- The main member of a foosball table's leg, standing in line with the table's long side. Four per table, 120,000 a year.
- Datum: the foot of the board's upright outer edge.
- Facing strip: glued along that edge over the full height; its rebate takes a board 9 mm thick and covers the first 6 mm.
- Leg brace: butts on the inner face, 84 to 147 mm up, 6 to 15 mm from the datum edge.
- Field: rests on the leg's top, 540 mm up.
- Cabinet side: lies against the board's outer face from 510 mm up. Two M6 bolts join them, 525 mm up, at 16 and 100 mm from the datum edge. Their sleeve nuts, 8 mm across, reach 6 mm into the board.
- Loads: 300 N down on one leg; a knock of 100 N at the foot, along the table.
- Dry rooms; the whole table should be light.

The knock at the foot decides this board. Over 525 mm of height it makes 52.5 N·m, which the two bolts, 84 mm apart, must hold with 625 N each.

I use 9 mm MDF, as the facing's rebate asks, routed in one set-up with two 8.1 mm holes. The board is 118 mm wide at the top, which leaves about 11 mm of board beyond the far hole, and narrows to 31 mm at the floor. The taper saves 37% of a plain rectangle. Bending is worst some 190 mm above the floor, where the board is 62 mm wide, and reaches only 3.3 MPa.

The holes are the weak point. A sleeve bearing on 6 mm of board puts 625 / (8 x 6) = 13 MPa on it. Friction under the bolts and the field on the leg's top will help, but this joint has to be tested.

The part in CadQuery (millimetres):

```python
"""Leg board."""

import cadquery as cq

BASE = 510
FIELD_Z = 34
FIELD_T = 4
LEG_Y = 280
LEG_T = 9
LEG_FOOT = 43
LEG_H, LEG_TOP, LEG_REBATE, FACING_T = BASE + FIELD_Z - FIELD_T, 130, 6, 18  # the field lies on the legs' tops
LEG_BOLT_YS = (168, 252)
LEG_BOLT_Z = 15
SLEEVE_HOLE = 8.1
BOARD_Y = LEG_Y - FACING_T + LEG_REBATE
BOARD = [(0, 0), (LEG_FOOT - LEG_Y + BOARD_Y, 0), (LEG_TOP - LEG_Y + BOARD_Y, LEG_H), (0, LEG_H)]
BOARD_HOLES = [(BOARD_Y - y, BASE + LEG_BOLT_Z) for y in LEG_BOLT_YS]

board = (
    cq.Workplane("XY")
    .polyline(BOARD)
    .close()
    .extrude(-LEG_T)
    .pushPoints(BOARD_HOLES)
    .hole(SLEEVE_HOLE)
)

result = board
```
